Four of these sit in each fan connector, 2,000,000 a year. Each joins a stranded copper lead (0.35 mm², 1.3 mm over its insulation) to a 0.64 mm square header pin and carries up to 2.45 A. It is plugged in live a few times in its life.

Heights are from the contact's lower end, where the pin enters; the pin reaches up to 3.3 mm. Its centre is 2 mm from the contact's back.

The plastic room measures 2.4 × 3.3 mm at its top and narrows to 2.15 × 3.05 mm at its floor, 0.2 mm or more below the contact. A ledge along the back, 0.75 mm deep, supports the contact at 5.2 mm. The opposite wall is springy and has a window 2.3 mm wide, from 5.2 to 6.9 mm, to lock into. The lead leaves upward; 10.5 mm of height is available.

Spring and conductor in one piece, at two million a year, means phosphor bronze strip, 0.3 mm thick, formed in a progressive die and gold plated.

Two beams, each 2.05 mm wide, grip the pin from both sides. Together they have 2 × 2.05 × 0.3 = 1.23 mm², so 2.45 A is 2.0 A/mm². Their rounded throat is 0.44 mm wide, and the pin opens each beam by 0.10 mm. Over 4.5 mm of length that presses with about 1.7 N (3EIδ/L³, E = 110 GPa). The tips flare to catch the pin.

The beams grow from a channel 2.1 mm wide and 3 mm high, whose back stands on the ledge at 5.2 mm. Two barbs rise 0.5 mm from its walls and lock into the window.

Above, a trough 1.7 mm high keeps the section for the current. One pair of wings is crimped on the strands, 1.0 mm high, the second on the insulation, 1.8 mm high.

The model, in FreeCAD:

```python
"""Contact, lying on its back: Y runs from its lower end toward the lead, Z up from its back. Both pairs of wings are crimped shut on the lead; the first pair's tips curl down into the strands."""

import math
import FreeCAD as App
import Part
from FreeCAD import Vector

CONTACT_T, CONTACT_BEND, CONTACT_W, CONTACT_H, TROUGH_H = 0.3, 0.6, 2.1, 3, 1.7  # beams and trough have over 1.2 mm2 for the 2.45 A
BEAM_Z, BEAM_ROOT, THROAT_Y, THROAT, FLARE = 0.95, 4.8, 0.7, 0.4, 25
BOX_Y = (5.2, 6.8)
CONTACT_BARB = 0.5
CRIMPS = [(7.3, 8.7, 2, 1), (9.3, 10.3, 2.55, 1.8)]  # on the strands and on the insulation: from, to, height open and shut


def contact_side():
    """The upper edge of the channel's walls as stamped, (y, z): box and barb, then the open wings of both crimps."""
    edge = [(BOX_Y[0], CONTACT_H), (BOX_Y[1] - 0.3, CONTACT_H + CONTACT_BARB), (BOX_Y[1], CONTACT_H + CONTACT_BARB), (BOX_Y[1], TROUGH_H)]
    for start, end, high, _ in CRIMPS:
        edge += [(start, TROUGH_H), (start, high), (end, high), (end, TROUGH_H)]
    return edge[:-1]


def beam_line():
    """The inner face of a beam, (x, y): out of the box, in to the throat, and flared at the tip."""
    wall = CONTACT_W / 2 - CONTACT_T
    return [(wall, BOX_Y[0]), (wall, BEAM_ROOT), (THROAT / 2, THROAT_Y), (THROAT / 2 + THROAT_Y * math.tan(math.radians(FLARE)), 0)]


def prism(points, direction):
    """The closed outline through the points, extruded."""
    return Part.Face(Part.makePolygon(points + points[:1])).extrude(direction)


def round_back(solid, radius):
    """Fillets the two lowest edges along Y."""
    bottom = solid.BoundBox.ZMin
    edges = [e for e in solid.Edges if e.CenterOfMass.z < bottom + 0.01 and abs(e.CenterOfMass.x) > 0.01]
    return solid.makeFillet(radius, edges)


def stamped_contact():
    outline = [(BOX_Y[0], 0), *contact_side(), (CRIMPS[-1][1], 0)]
    channel = prism([Vector(-CONTACT_W / 2, y, z) for y, z in outline], Vector(CONTACT_W, 0, 0))
    channel = round_back(channel, CONTACT_BEND + CONTACT_T)

    width = CONTACT_W - 2 * CONTACT_T
    inside = Part.makeBox(width, CRIMPS[-1][1] - BOX_Y[0], CONTACT_H + CONTACT_BARB, Vector(-width / 2, BOX_Y[0], CONTACT_T))
    inside = round_back(inside, CONTACT_BEND)

    outline = beam_line() + [(x + CONTACT_T, y) for x, y in reversed(beam_line())]
    beam = prism([Vector(x, y, BEAM_Z) for x, y in outline], Vector(0, 0, CONTACT_H - BEAM_Z))
    beam = beam.makeFillet(CONTACT_BEND, [e for e in beam.Edges if abs(e.CenterOfMass.y - THROAT_Y) < 0.01])

    return channel.cut(inside).fuse([beam, beam.mirror(Vector(0, 0, 0), Vector(1, 0, 0))])


contact = stamped_contact()
for start, end, high, shut in CRIMPS:
    tips = high - shut - CONTACT_W / 2 + 2 * CONTACT_T
    length = end - start
    above = Part.makeBox(CONTACT_W, length, CONTACT_H, Vector(-CONTACT_W / 2, start, shut))
    roof = Part.makeBox(CONTACT_W, length, CONTACT_T, Vector(-CONTACT_W / 2, start, shut - CONTACT_T))
    curl = Part.makeBox(2 * CONTACT_T, length, tips, Vector(-CONTACT_T, start, shut - tips))
    contact = contact.cut(above).fuse(roof).fuse(curl)

result = contact.removeSplitter()
Part.show(result)
```
